Inside each vacuum interrupter of a 12 kV breaker, a contact rises 9 mm to meet a fixed one. It carries 1250 A and must break 25 kA. The arc has to be driven round the rim until current zero, or it burns one spot.

Looking down along the axis, with x to the right and y up the page: the fixed contact above is 54 mm across and touches only outside a 20 mm circle. It has four slots, 3 mm wide. One starts at x 16, y 0 and runs in the +y direction to the rim; the others follow at 90° steps. The current should make a loop through both contacts and the arc.

From below comes a copper stem, 28 mm across, with a spigot of 17.95 mm, 3 mm long. The spring presses with up to 2.7 kN. A shield with a bore of 69.2 mm surrounds both contacts. We use 6,000 a year.

Four slots cut the disc into petals, which force the current to run along the rim before it enters the arc. They must lie exactly under the fixed contact's slots. Since the two discs face each other, this one is the mirror image of the other; two equal discs would have their petals crossing.

The disc is 54 mm across, like its partner, and stays 7.6 mm clear of the shield. Its middle is dished by 1 mm over 20 mm, so the contacts meet on a ring and the arc starts nearer the rim. The front rim is rounded by 2.5 mm, which evens the field across the open gap.

A recess of 18 mm, 3 mm deep, centres the disc on the stem for brazing. With 8 mm of thickness, 4 mm remain between recess and dish.

Copper-chromium combines conduction with resistance to arc wear and welding. It is pressed with its slots, sintered, and turned on both sides.

The part in build123d (millimetres):

```python
"""Moving contact. The fixed contact's mirror image: their petals lie over each other, so that the current makes a loop through the arc.
It is built face down. In use it is turned over about x, so that the slot that runs toward -y here lies under the fixed contact's, which runs toward +y."""

import math
from build123d import *

def sin(angle):
    return math.sin(math.radians(angle))


def cos(angle):
    return math.cos(math.radians(angle))


def radial(centre, radius, angle):
    return centre[0] + radius * cos(angle), centre[1] + radius * sin(angle)


def heading(start, end):
    return math.degrees(math.atan2(end[1] - start[1], end[0] - start[0]))


CONTACT_D = 54
CONTACT_T = 8
CONTACT_DISH = 1
CONTACT_SPIGOT = (18, 3)
CONTACT_SLOT = 3
CONTACT_SLOT_R = 16


def outline(*corners):
    """A face through corners (u, v) or (u, v, radius)."""
    spans = []
    for before, here, after in zip(corners[-1:] + corners[:-1], corners, corners[1:] + corners[:1]):
        point, radius = Vector(here[:2]), here[2] if len(here) > 2 else 0
        if not radius:
            spans.append((point,))
            continue
        back, ahead = (Vector(before[:2]) - point).normalized(), (Vector(after[:2]) - point).normalized()
        half = math.acos(back.dot(ahead)) / 2
        leg, rise = radius / math.tan(half), radius / math.sin(half) - radius
        spans.append((point + back * leg, point + (back + ahead).normalized() * rise, point + ahead * leg))
    edges = []
    for span, following in zip(spans, spans[1:] + spans[:1]):
        if len(span) == 3:
            edges.append(Edge.make_three_point_arc(*span))
        if (following[0] - span[-1]).length > 1e-6:
            edges.append(Edge.make_line(span[-1], following[0]))
    return upward(edges)


def upward(edges):
    face = Face(Wire(edges))
    return face if face.normal_at().Z > 0 else -face


def contour(*corners):
    """Half the section of a turned piece, corners (radius, height)."""
    return Plane.XZ * outline(*corners)


def belt(*circles):
    """The face inside a belt laid anticlockwise round circles (centre, radius)."""
    pairs = list(zip(circles, circles[1:] + circles[:1]))
    normals = [heading(a, b) - math.degrees(math.acos((ra - rb) / math.dist(a, b))) for (a, ra), (b, rb) in pairs]
    edges = []
    for ((a, ra), (b, rb)), arrive, leave in zip(pairs, normals[-1:] + normals[:-1], normals):
        middle = arrive + (leave - arrive) % 360 / 2
        edges += [Edge.make_three_point_arc(*(radial(a, ra, t) for t in (arrive, middle, leave))), Edge.make_line(radial(a, ra, leave), radial(b, rb, leave))]
    return upward(edges)


def cut(face, depth, both=False, taper=0):
    extrude(face, depth, both=both, taper=taper, mode=Mode.SUBTRACT)


def contact_disc():
    """Its face lies on z = 0, and is dished so that the contacts meet on a ring."""
    r, floor = CONTACT_SPIGOT[0] / 2, CONTACT_T - CONTACT_SPIGOT[1]
    with BuildPart() as disc:
        revolve(contour((0, CONTACT_DISH), (r, CONTACT_DISH), (r + CONTACT_DISH, 0), (CONTACT_D / 2, 0, 2.5), (CONTACT_D / 2, CONTACT_T, 1), (r, CONTACT_T), (r, floor), (0, floor)))
    return disc.part


def contact_slots():
    """Four slanted slots drive the arc round the rim."""
    return [Rot(0, 0, 90 * k) * belt(*(((CONTACT_SLOT_R, v), CONTACT_SLOT / 2) for v in (0, CONTACT_D / 2))) for k in range(4)]


def make_contact():
    with BuildPart() as contact:
        add(contact_disc())
        cut(contact_slots(), CONTACT_T)
    return contact.part


result = mirror(make_contact(), Plane.XZ)
```
